This is the scrubbing surface of a pool robot's roller, and it wears out. The owner must be able to change it with the roller still in the machine.

The roller is a rigid tube, 44.45 mm outside, 2 mm wall, 252 mm long, with a 2 mm flange at each end, 256 mm overall. It has eight 4 mm holes in two rows 20° apart, at 33 and 99 mm either side of mid-length. Its axis runs 42.2 mm above the floor; the surrounding housing allows a swept radius of 43.5 mm.

It turns at 120 rpm, mostly one way but also in reverse. If it jams, torque reaches 1.4 N m. It must sweep the full length without bare stripes and not scratch liner or tile. Chlorinated water. 30,000 a year, plus spares.

Changing it in place rules out a sleeve pushed on from the end. The mat is a split skin that wraps round the tube and closes with five T-shaped tabs along its seam. Eight barbed studs button both edges into the tube's holes and take the drive. The soft skin pulls but hardly pushes, so in a jam the four studs of one edge take nearly all of it: 1.4 N m / 22 mm / 4 = 16 N each, or 1.3 N/mm² across a 4 mm neck, which TPE stands. The barbs are soft and 5.2 mm across, so they press through the 4 mm holes from outside and hold.

Soft TPE bends over tile and lets studs and blades strip from the injection mould. The mat is moulded already curled, so it lies closed by itself.

The skin is about 2.2 mm thick. Eighteen rows of blades reach 42.5 mm radius, 0.3 mm below the floor line, so each blade wipes lightly. Most blades are 18 mm wide with 10.2 mm gaps, which let them bend separately. Alternate rows are staggered by half a pitch, so a blade follows every gap. Eight 3.5 mm holes pass through the skin between rows.

The part in build123d (millimetres):

```python
"""Brush mat."""

import math
from build123d import *

SIDES = (1, -1)  # of the seam
STUD_HOLE, STUD_BARB = 4, 0.6  # the tube's holes, and how far a stud's barb stands out all round
BRUSH_HALF, BRUSH_R, MAT_R, CORE_D, CORE_WALL = 128, 42.5, 24.4, 44.45, 2
BLADE_ROWS, BLADE_PITCH, BLADE_W, BLADE_T = 18, 28.2, 18, 2.2
MAT_HOLES = [(gap * 360 / BLADE_ROWS, s * (k * 2 - 2.5) * BLADE_PITCH) for gap, s in ((-1.5, 1), (-2.5, -1)) for k in range(4)]  # angle, z
MAT_SEAM, MAT_SLIT, MAT_TABS = -70, 0.6, [2 * k * BLADE_PITCH for k in range(-2, 3)]  # five T-tabs close the seam, behind the next row of blades
TAB_NECK, TAB_HEAD, TAB_HEAD_ANGLES = 6, 13, (14.5, 25)  # widths; degrees from the seam
MAT_STUDS = [(MAT_SEAM + s * 180 / BLADE_ROWS, z) for s in SIDES for z in (-99, -33, 33, 99)]  # both edges button into the core, which drives the mat by them


def at_z(z):
    return Plane.XY.offset(z)


def outline(plane, *corners):
    """A polygon; a corner (u, v, r) is rounded."""
    face = Face(Wire.make_polygon([c[:2] for c in corners]))
    for u, v, *radius in corners:
        if radius and radius[0]:
            face = face.fillet_2d(radius[0], [face.vertices().sort_by_distance((u, v))[0]])
    return plane * face


def oblong(plane, u0, u1, v0, v1, r=0):
    (u0, u1), (v0, v1) = sorted((u0, u1)), sorted((v0, v1))
    return outline(plane, (u0, v0, r), (u1, v0, r), (u1, v1, r), (u0, v1, r))


def centred(plane, u, v, length, width, r=0):
    return oblong(plane, u - length / 2, u + length / 2, v - width / 2, v + width / 2, r)


def studs(roots, neck):
    """Barbed studs that press into the tube's holes; the mat is soft enough to strip them from the mould."""
    r = STUD_HOLE / 2
    for root in roots:
        add([Solid.make_cylinder(r, neck + 0.5, root.offset(-0.5)), Solid.make_cone(r + STUD_BARB, r - 0.5, 2.5, root.offset(neck))])


def blade_spans(row):
    """Where the blades of a row begin and end; every other row is staggered."""
    if row % 2:
        inner = [k * BLADE_PITCH for k in range(-3, 4)]
        end = 4 * BLADE_PITCH - BLADE_W / 2
    else:
        inner = [(k + 0.5) * BLADE_PITCH for k in range(-4, 4)]
        end = 4.5 * BLADE_PITCH - BLADE_W / 2
    return [(-BRUSH_HALF, -end), *[(z - BLADE_W / 2, z + BLADE_W / 2) for z in inner], (end, BRUSH_HALF)]


def on_mat(angle, z):
    """Place on the mat's underside, x pointing outward."""
    return Rot(Z=angle) * Pos(CORE_D / 2, 0, z)


def mat_patch(start, end, z, width):
    """The mat's skin between two angles."""
    skin = MAT_R - CORE_D / 2
    return Solid.revolve(on_mat(start, z) * centred(Plane.XZ, skin / 2, 0, skin, width), end - start, Axis.Z)


skin, (near, far), slit = MAT_R - CORE_D / 2, TAB_HEAD_ANGLES, math.degrees(MAT_SLIT / MAT_R)
with BuildPart() as mat:
    add(mat_patch(MAT_SEAM, MAT_SEAM + 360 - slit, 0, 2 * BRUSH_HALF))
    for z in MAT_TABS:
        add(mat_patch(MAT_SEAM - near - 1, MAT_SEAM, z, TAB_NECK + 2 * MAT_SLIT), mode=Mode.SUBTRACT)
        add(mat_patch(MAT_SEAM - far - slit, MAT_SEAM - near + slit, z, TAB_HEAD + 2 * MAT_SLIT), mode=Mode.SUBTRACT)
        add([mat_patch(MAT_SEAM - near - 1, MAT_SEAM + 1, z, TAB_NECK), mat_patch(MAT_SEAM - far, MAT_SEAM - near, z, TAB_HEAD)])
    blade = outline(at_z(0), (skin - 0.5, -BLADE_T / 2 - 0.1), (BRUSH_R - CORE_D / 2, -BLADE_T / 2 + 0.1), (BRUSH_R - CORE_D / 2, BLADE_T / 2 - 0.1), (skin - 0.5, BLADE_T / 2 + 0.1))
    add([Solid.extrude(on_mat(row * 360 / BLADE_ROWS, a) * blade, (0, 0, b - a)) for row in range(BLADE_ROWS) for a, b in blade_spans(row)])
    add([Solid.make_cylinder(1.75, skin + 2, Plane(on_mat(a, z) * Pos(-1, 0) * Rot(Y=90))) for a, z in MAT_HOLES], mode=Mode.SUBTRACT)
    studs([Plane(on_mat(a, z) * Rot(Y=-90)) for a, z in MAT_STUDS], CORE_WALL + 0.1)

result = mat.part
```
